The air pump in our pipette controller needs an inlet and an outlet valve that work by themselves, about 2,800 times a minute. Both are to be in this one part, clamped between two flat plastic plates, 21 mm square.

Take the plates' centre as origin, with y towards a 3.3 mm wide slot that leads to the edge. The part lies in a round recess, 18.3 mm across and 0.8 mm deep, which that slot joins. Each plate has a sealing bead 0.1 mm high round the valves.

At x = +3.5 and x = -3.5 mm there is a valve seat, 2.5 mm across, centred at y = 0.4. The two seats face opposite ways. Each stands 0.1 mm proud and leans 2.4°, rising away from +y. Opposite each seat the other plate has a pocket to open into, 4.8 mm wide and 0.7 mm deep, from y = -2 to 4.

The valves must be shut at rest and hold 0.3 bar. They meet room air at 10 to 35 °C. Yearly need: 30,000.

Two valves in one flat piece means a single part to lay in and no hinges or springs. It is die-cut from 0.8 mm silicone sheet, which bends easily and springs back. One thickness throughout needs no mould, but a steel-rule die won't do: its rules are about 0.7 mm thick, and two can't stand close enough to cut the 0.8 mm gaps round the valves. A matched punch and die cuts them.

The thickness equals the recess's depth, so only the two beads squeeze the sheet, by 0.2 mm in all.

Each valve is a tongue 3.2 mm wide and 5.2 mm long, rooted at y = 4, level with the pocket's end. It overlaps the 2.5 mm seat by 0.35 mm at the sides and tip. The seat's centre is 3.6 mm from the root; lifted 0.1 mm there, the tongue slopes by 1.5 x 0.1 / 3.6 = 2.4°. That is the seat's own lean, so the tongue lies flat on it and is lightly loaded shut.

A 0.8 mm gap round three sides lets the tongue swing and the air pass. The disc is 18 mm across, and a 3 mm tab in the slot keeps it from going in turned.

CAD program (CadQuery, mm):

```python
"""Flap sheet."""

import math

import cadquery as cq

PLATE = 21
RUBBER_D = 18
FLAP_T = 0.8
FLAP_X = 3.5
FLAP_HINGE = 4
FLAP_POCKET = (4.8, 6)


def tongues(width, length, radius):
    """Two tongues hanging down from the hinge line, rounded at their free ends."""
    return (
        cq.Workplane("XY")
        .pushPoints([(-FLAP_X, FLAP_HINGE - length), (FLAP_X, FLAP_HINGE - length)])
        .box(width, length, FLAP_T, centered=(True, False, False))
        .edges("|Z")
        .edges("<Y")
        .fillet(radius)
    )


wide, long = FLAP_POCKET
key_x = 1.5
key_top = PLATE / 2 - 0.1
key_root = math.sqrt((RUBBER_D / 2) ** 2 - key_x**2)

sheet = (
    cq.Workplane("XY")
    .moveTo(key_x, key_root)
    .lineTo(key_x, key_top)  # key
    .lineTo(-key_x, key_top)
    .lineTo(-key_x, key_root)
    .threePointArc((0, -RUBBER_D / 2), (key_x, key_root))
    .close()
    .extrude(FLAP_T)
)

result = sheet.cut(tongues(wide, long, 1)).union(tongues(2 * 1.6, long - 0.8, 0.6))
```
